Four spring latches, two of each hand, hold a 0.11 kg arc chute in a switch housing, sometimes hanging, and must let go when it is pulled by hand. This is the left hand, 240,000 a year. Distances are from the shaft axis. The latch is fixed to the outer face of a 1.2 mm plate that leans 28° from the pull direction, by a 2 mm rivet 78 mm along it and a 2.8 mm peg at 87.5 mm. The housing window ends 34.5 mm out from the axis, and the ledge to be caught has its underside 50 mm up. Sideways, the fixings lie 14.1 mm from the chute's centre plane and a cheek stands at 17.5 mm. Live blades reach 6.5 mm from that plane, and 8 mm of air is required.

Pushing in and pulling out both have to bend the latch, so I form it from 0.4 mm stainless 301 spring strip, which also stands damp without plating.

The upper leg lies on the plate, 21.5 mm long and 6.5 mm wide, with holes for rivet and peg. A 28° bend turns the next 11.5 mm parallel to the pull. Then a 3 mm leg kicks out 35° and catches about 0.9 mm under the ledge; its slope lets a pull cam it free. The last 6 mm turns back inwards to lead the latch into the window.

Below the first bend the strip would come too near the blades, so only the 2.8 mm next to the cheek is kept, 8 mm clear. Over 14 mm of free length, 0.9 mm of bending takes about 3 N and 520 MPa, well within hard 301. All bends have a 2 mm inside radius.

The part in CadQuery (millimetres):

```python
"""Left latch. Lies on z = 0 from its top end toward +x; the hook rises at the far end."""

from math import cos, radians, sin
import cadquery as cq

PLAY = 0.2  # the usual clearance of a moulded or punched fit
CHUTE_W = 35
FAN = (10, 14.5, 19, 23.5, 28)
LATCH_W = 6.5
LATCH_T = 0.4
LATCH_R = 2
LATCH_TOP = 92
LATCH_KNEE = 70.5
HOOK = [(11.5, 35), (3, -60), (6, 0)]  # each leg's length, then the bend after it; the last leads the free latch into the window
HOOK_W, HOOK_TAPER = 2.8, (1.5, 5.5)  # below the knee a latch is cut back, 8 clear of the blades
RIVET_AT = 78
RIVET_HOLE = 2.1
PEG_AT = 87.5
PEG_D = 2.8


def polar(r, angle):
    return r * cos(radians(angle)), r * sin(radians(angle))


def latch_legs():
    return [(LATCH_TOP - LATCH_KNEE, FAN[-1]), *HOOK]


hand = 1

point, heading, lower, upper = cq.Vector(0, LATCH_T / 2), 0, [(0, 0, 0)], [(0, LATCH_T, 0)]
for length, bend in latch_legs():
    point += cq.Vector(*polar(length, heading))
    for face, side in ((lower, -1), (upper, 1)):
        corner = point + cq.Vector(*polar(side * LATCH_T / 2 / cos(radians(bend / 2)), heading + bend / 2 + 90))
        face.append((corner.x, corner.y, bend and LATCH_R + LATCH_T * (side * bend < 0)))
    heading += bend
edge, cut = hand * LATCH_W / 2, hand * (HOOK_W - LATCH_W / 2)

corners = lower + upper[::-1]
latch = cq.Workplane("XZ").polyline([c[:2] for c in corners]).close().extrude(LATCH_W / 2, both=True)
for x, z, r in corners:
    if r:
        latch = latch.edges(cq.selectors.NearestToPointSelector((x, 0, z))).fillet(r)

knee = cq.Plane(
    origin=(LATCH_TOP - LATCH_KNEE, 0, LATCH_T / 2),
    xDir=(cos(radians(FAN[-1])), 0, sin(radians(FAN[-1]))),
    normal=(-sin(radians(FAN[-1])), 0, cos(radians(FAN[-1]))),
)
latch = latch.cut(
    cq.Workplane(knee)
    .polyline([(HOOK_TAPER[0], edge), (HOOK_TAPER[1], cut), (CHUTE_W, cut), (CHUTE_W, edge)])
    .close()
    .extrude(LATCH_W, both=True)
)
for at, d in ((RIVET_AT, RIVET_HOLE), (PEG_AT, PEG_D + PLAY)):
    latch = (
        latch.copyWorkplane(cq.Workplane("XY", origin=(0, 0, LATCH_T)))
        .pushPoints([(LATCH_TOP - at, 0)])
        .hole(d)
    )

result = latch
```
